- Stiff floor under a sheet-steel wire feeder box on a robot's elbow. It also anchors a bundle of fibre and water tubes behind the box.
- Datum: the centre of a 101.6 mm square block underneath; x forward. Four M6 screws join box, tray and block at 72 mm along x and 70 mm across.
- The box covers x = −96 to +124 mm and is 136 mm wide. Its floor is 2.3 mm thick.
- The wire drive inside has a 4 mm foot with four 5.5 mm holes, 164 × 24 mm apart, centred at x = +14 mm. Its screws are put in from above only.
- The bundle passes near x = −133 mm, to the right of the middle, and may pull with 50 N.
- 400 a year; indoors, spatter.

The drive's screws come from above and nuts can't be held below, so the tray must carry the threads. That asks for plate: 6.35 mm of 5052-H32 gives M5 1.27 diameters of thread and is light on the elbow.

One flat laser-cut blank does the rest, 286 × 124 mm with 5 mm corners. It stays 6 mm inside the box at each side. Four 6.6 mm holes match the block, and the M5 holes are drilled and tapped afterwards.

At the back the plate runs on to x = −152 mm as a tail. Two holes there, 16 mm apart and 51 mm off the middle, take a cable tie round the bundle. A pull of 50 N bends the tail at the block's edge with 50 × 0.082 = 4.1 N m. That is 4,100 / (124 × 6.35² / 6) = 5 MPa, very little.

The model, in FreeCAD:

```python
"""Feeder tray. Here x = 0 lies 52 mm behind the block's centre, which is at x = PAD_X; z = 0 is the tray's underside."""

import FreeCAD as App
import Part
from FreeCAD import Vector

CLEAR = {3: 3.4, 4: 4.5, 5: 5.5, 6: 6.6, 8: 9, 10: 11, 14: 15.5, 16: 18}
HEAVY_PLATE = 6.35
PAD_X = 52
PAD_SCREWS = (72, 70)
TRAY = (-100, 186, 124)  # from, to, width
TRAY_TIE = [(-89, -51), (-73, -51)]  # holes for the tie that holds the fibre to its tail
FEEDER_X = (-44, 176)
FEEDER_MID = sum(FEEDER_X) / 2
DRIVE_SCREWS = (164, 24)


def grid(x, across, high):
    """Points in two columns about (x, 0)."""
    return [(x + side * across / 2, end * high / 2) for side in (-1, 1) for end in (-1, 1)]


def top_holes(points, thick, d):
    """Like holes, right through. A tapped one is given by its thread's size and length."""
    return [Part.makeCylinder(d / 2, thick, Vector(x, y, 0)) for x, y in points]


STAND_POINTS = grid(PAD_X, *PAD_SCREWS)
DRIVE_POINTS = grid(FEEDER_MID, *DRIVE_SCREWS)


def tray_blank(thick):
    start, end, width = TRAY
    blank = Part.makeBox(end - start, width, thick, Vector(start, -width / 2, 0))
    corners = [e for e in blank.Edges if e.BoundBox.ZLength > thick / 2]
    blank = blank.makeFillet(5, corners)
    return blank.cut(top_holes(STAND_POINTS + TRAY_TIE, thick, CLEAR[6]))


thick = HEAVY_PLATE
cuts = top_holes(DRIVE_POINTS, thick, 5)  # wire drive

plate = tray_blank(thick).cut(cuts)

result = plate
Part.show(result)
```
